- Half of a two-piece holder for a small camera that tilts by 90°, from level to straight down. A servo drives the other half; this one carries the free end.
- Datum: tilt axis = z; z = 0 on the split between the halves; the lens looks along +y.
- Camera: block 8 x 8 x 3 mm from y = 1.5 to 4.5, then a lens barrel 7 mm across to y = 10.5. A flat cable leaves at the back.
- Bearing: an open slot 5.2 mm wide in a cheek from z = 8.7 to 9.95, closed over the pin after assembly.
- Other half: 1.1 mm pilot holes at (±4.3, -4.3) for 1.4 x 5 mm screws with 2.7 mm heads.
- Room: 9.8 mm behind the axis and 10 mm above it when level; free in front and below.
- Servo torque 7 mN m at most. The lens should not touch the ground first.
- No stray light into the camera. 200,000 a year.

A split across the tilt axis lets the camera be laid in from the side and gives each half one bearing pin. Black ABS keeps light out, and the loads are small.

The half is a cup 18 mm across, so its 9 mm radius turns inside the 9.8 mm of room. It is 8.3 mm deep, 0.4 mm short of the cheek. The 1.1 mm wall keeps it light.

The pin is 5 mm across, 0.2 mm smaller than its slot, and 1.7 mm long, so it spans the cheek. A 3 mm hole cores it, to avoid a thick lump that would sink.

Two notched ribs grip the camera's block with 0.05 mm play and stop it sideways. The hood reaches y = 11, so the lens lies 0.5 mm behind its rim. A slot opposite passes the cable.

Two bosses carry the screws. Wells from outside take the heads down to 1.2 mm from the split, so 3.8 mm of each screw enters the other half.

The model, in build123d:

```python
"""Idle cradle."""

import math
from functools import cache
from build123d import *

WALL = 1.2
DRAFT = math.tan(math.radians(0.6))
PLAY = 0.1
SMALL_CLEAR = 1.6
SMALL_BOSS = 3.2
SKIN = 1.1
CRADLE_D, CRADLE_HALF, HOOD_D, HOOD_END, TRUNNION_D, TRUNNION_L = 18, 8.3, 9.4, 11, 5, 1.7
CRADLE_SCREWS = [(4.3, -4.3), (-4.3, -4.3)]
SENSOR_SIZE = 8
SENSOR_T = 3
BARREL_D = 7
SENSOR_Y = 1.5
SPLINE_D = 3
SIDES = (1, -1)


def pairs(*points):
    """Each point and its mirror image on the left."""
    return [(side * x, y) for x, y in points for side in SIDES]


def oblong(x, y, width, length, r=0):
    return [(x + i * width / 2, y + j * length / 2, r) for i, j in ((1, -1), (1, 1), (-1, 1), (-1, -1))]


def outline(corners, inset=0.0, z=0.0):
    """The face inside corners (x, y, radius) at height z, drawn in by inset all round."""
    points = [Vector(x, y, z) for x, y, _ in corners]
    sense = math.copysign(1, sum(a.cross(b).Z for a, b in zip(points, points[1:] + points[:1])))
    bends = []
    for k, (point, (_, _, radius)) in enumerate(zip(points, corners)):
        come, go = (point - points[k - 1]).normalized(), (points[(k + 1) % len(points)] - point).normalized()
        turn = math.atan2(come.cross(go).Z, come.dot(go))
        left = Vector(0, 0, 1).cross(come + go).normalized()
        corner = point + left * (sense * inset / math.cos(turn / 2))
        radius = radius and max(radius - inset * sense * math.copysign(1, turn), 0.2)
        reach, rise = radius * abs(math.tan(turn / 2)), radius * (1 / math.cos(turn / 2) - 1)
        bends.append((corner - come * reach, corner + left * math.copysign(rise, turn), corner + go * reach))
    edges = []
    for (start, middle, end), following in zip(bends, bends[1:] + bends[:1]):
        if (end - start).length > 1e-6:
            edges.append(Edge.make_three_point_arc(start, middle, end))
        if (following[0] - end).length > 1e-6:
            edges.append(Edge.make_line(end, following[0]))
    return Face(Wire(edges))


class Drafted(BasePartObject):
    """A plan carried through levels (z, inset); a level may bring a plan of its own as its third item."""

    def __init__(self, corners, *levels, mode=Mode.ADD):
        wires = [outline(own[0] if own else corners, inset, z).outer_wire() for z, inset, *own in sorted(levels, key=lambda level: level[0])]
        super().__init__(Solid.make_loft(wires, ruled=True), mode=mode)


class Rib(Drafted):
    """A rib, or the steel of a pocket: the plan holds at its tip, and it widens toward its root."""

    def __init__(self, corners, root, tip, mode=Mode.ADD):
        super().__init__(corners, (root, -DRAFT * abs(tip - root)), (tip, 0), mode=mode)


class Round(BasePartObject):
    """A solid of revolution about z through levels (z, diameter)."""

    def __init__(self, *levels, rotation=(0, 0, 0), mode=Mode.ADD):
        profile = [(0, 0, levels[0][0]), *((d / 2, 0, z) for z, d in levels), (0, 0, levels[-1][0])]
        super().__init__(Solid.revolve(Face(Wire.make_polygon(profile)), 360, Axis.Z), rotation=rotation, mode=mode)


class Boss(Round):
    """A boss, or the core pin of a bore: the diameter holds at its tip, and it widens toward its root."""

    def __init__(self, d, root, tip, mode=Mode.ADD):
        super().__init__((root, d + 2 * DRAFT * abs(tip - root)), (tip, d), mode=mode)


def cradle_openings():
    """The lens bore, and the slot for the flat cable opposite."""
    with BuildPart(mode=Mode.PRIVATE) as openings:
        Round((4, BARREL_D + PLAY), (HOOD_END + 1, BARREL_D + PLAY), rotation=(-90, 0, 0))
        with Locations((0, -CRADLE_D / 2)):
            Box(1.2, 3, 5.6)
    return openings.part


def cradle_half():
    """A cup along z with its trunnion; the lens looks along +y, and z = 0 is the split."""
    room = CRADLE_D - 2 * SKIN
    with BuildPart(mode=Mode.PRIVATE) as cup:
        Round((0, CRADLE_D), (CRADLE_HALF - 0.8, CRADLE_D - 0.2), (CRADLE_HALF, CRADLE_D - 1.8), (CRADLE_HALF, TRUNNION_D),
              (CRADLE_HALF + TRUNNION_L - 0.3, TRUNNION_D), (CRADLE_HALF + TRUNNION_L, TRUNNION_D - 0.6))
        Round((0, HOOD_D + 0.6), (HOOD_END - 0.3, HOOD_D), (HOOD_END, HOOD_D - 1), rotation=(-90, 0, 0))
        split(bisect_by=Plane.XY)
        Round((-1, room), (CRADLE_HALF - SKIN - 0.6, room - 0.2), (CRADLE_HALF - SKIN, room - 1.4), mode=Mode.SUBTRACT)
        add(cradle_openings(), mode=Mode.SUBTRACT)
        # Seat for the camera's sensor block
        with Locations(*pairs((SENSOR_SIZE / 2 - 1, SENSOR_Y + SENSOR_T / 2))):
            Rib(oblong(0, 0, 1, SENSOR_T + 2.4), CRADLE_HALF - 0.9, SENSOR_SIZE / 2 - 1.2)
            Rib(oblong(0, 0, 2, SENSOR_T + PLAY / 2), 0, SENSOR_SIZE / 2, mode=Mode.SUBTRACT)
    return cup.part


@cache
def make_idle_cradle():
    with BuildPart() as half:
        add(cradle_half())
        with Locations(*CRADLE_SCREWS):
            Boss(SMALL_BOSS + 1.6, CRADLE_HALF - 0.9, 0)
            Boss(2.9, CRADLE_HALF + 1, WALL, mode=Mode.SUBTRACT)
            Hole(SMALL_CLEAR / 2)
        Boss(SPLINE_D, CRADLE_HALF + TRUNNION_L + 1, CRADLE_HALF, mode=Mode.SUBTRACT)
    return half.part


result = make_idle_cradle()
```
